- First gear of a small actuator's reduction, on the motor's plain round shaft, 3.175 mm across. There is no key or flat.
- Drives a hardened steel wheel with 36 teeth, module 0.5, pressure angle 20 degrees and a profile shift of -0.4. The centres are 12 mm apart.
- Measured from the shaft's end toward the motor: the wheel's face runs from 0.5 to 3.5 mm and floats by 0.2 either way; the motor's nose begins at 5.5 mm.
- 0.07 N m at 4,350 rpm in normal work, about 0.15 N m when the motor is blocked. Both directions, greased.
- 50,000 a year.

A centre distance of 12 mm at module 0.5 makes 48 teeth in all, so this gear has 12. Cut without shift, 12 teeth at 20 degrees are undercut. A shift of +0.4 cures that and matches the wheel's -0.4, so the centres stay put. It also leaves 1.0 mm of steel between the bore and the tooth roots, where an unshifted gear would have 0.8.

With a plain shaft the grip must come from a press fit. The bore is honed to 3.16 mm, 0.015 under the shaft, and a small chamfer on the motor's side leads it on.

When the motor is blocked the teeth see 0.15 N m / 3 mm = 50 N. At 4,350 rpm wear matters more than strength, so the blank is turned from case-hardening steel, hobbed and hardened. At 4.2 mm long it covers the wheel's face wherever that floats, and stays 1.3 mm off the motor's nose.

The model, in build123d:

```python
"""Pinion."""

from math import acos, atan2, cos, degrees, hypot, pi, radians, sin, tan
from build123d import *

LEAD_IN = 0.4  # the bore's chamfer is half of this
STAGES = [(0.5, 12, 36), (0.6, 11, 38), (0.8, 11, 33)]
PRESSURE_ANGLE, SHIFT, BACKLASH = 20, 0.4, 0.08  # pinions are shifted out, wheels in; backlash in modules
PINION_L = 4.2
PINION_BORE = 3.16


def polar(radius, angle, about=(0, 0)):
    return (about[0] + radius * cos(radians(angle)), about[1] + radius * sin(radians(angle)))


def taper(length, angle):
    return abs(length) * tan(radians(angle))


UP = (Align.CENTER, Align.CENTER, Align.MIN)


def post(at, d, z0, z1, draft=0, mode=Mode.ADD):
    """A round boss or core: d across at z0, narrowing by the draft toward z1."""
    with Locations(Plane((*at, z0), x_dir=(1, 0, 0), z_dir=(0, 0, z1 - z0))):
        if draft:
            Cone(d / 2, d / 2 - taper(z1 - z0, draft), abs(z1 - z0), align=UP, mode=mode)
        else:
            Cylinder(d / 2, abs(z1 - z0), align=UP, mode=mode)


def bore(at, d, z0, z1, lead_in=0, draft=0):
    """A hole from its mouth at z0 to z1."""
    post(at, d, z0, z1, draft, Mode.SUBTRACT)
    if lead_in:
        post(at, d + 2 * lead_in, z0, z0 + (lead_in if z1 > z0 else -lead_in), 45, Mode.SUBTRACT)


def gear_outline(module, teeth, shift):
    """Involute teeth with rounded roots; one tooth is centred on +x."""
    pitch, alpha = module * teeth / 2, radians(PRESSURE_ANGLE)
    base, tip, root = pitch * cos(alpha), pitch + module * (1 + shift), pitch - module * (1.25 - shift)
    half = degrees((pi / 2 + 2 * shift * tan(alpha) - BACKLASH) / teeth + tan(alpha) - alpha)
    rolls = [tan(acos(base / tip)) * k / 4 for k in range(5)]
    flank = [(base * hypot(1, t), half - degrees(t - atan2(t, 1))) for t in rolls]
    step, foot = 360 / teeth, half + degrees(0.25 * module / root)
    with BuildSketch() as outline:
        with BuildLine():
            for middle in (k * step for k in range(teeth)):
                for side in (-1, 1):
                    Bezier(polar(root, middle + side * foot), polar(root, middle + side * half), polar(base, middle + side * half))
                    Spline(*[polar(r, middle + side * a) for r, a in flank])
                ThreePointArc(*[polar(tip, middle + side * flank[-1][1]) for side in (-1, 0, 1)])
                ThreePointArc(polar(root, middle + foot), polar(root, middle + step / 2), polar(root, middle + step - foot))
        make_face()
    return outline.sketch


module, teeth, _ = STAGES[0]
with BuildPart() as pinion:
    extrude(gear_outline(module, teeth, SHIFT), PINION_L)
    bore((0, 0), PINION_BORE, PINION_L, 0, LEAD_IN / 2)

result = pinion.part
```
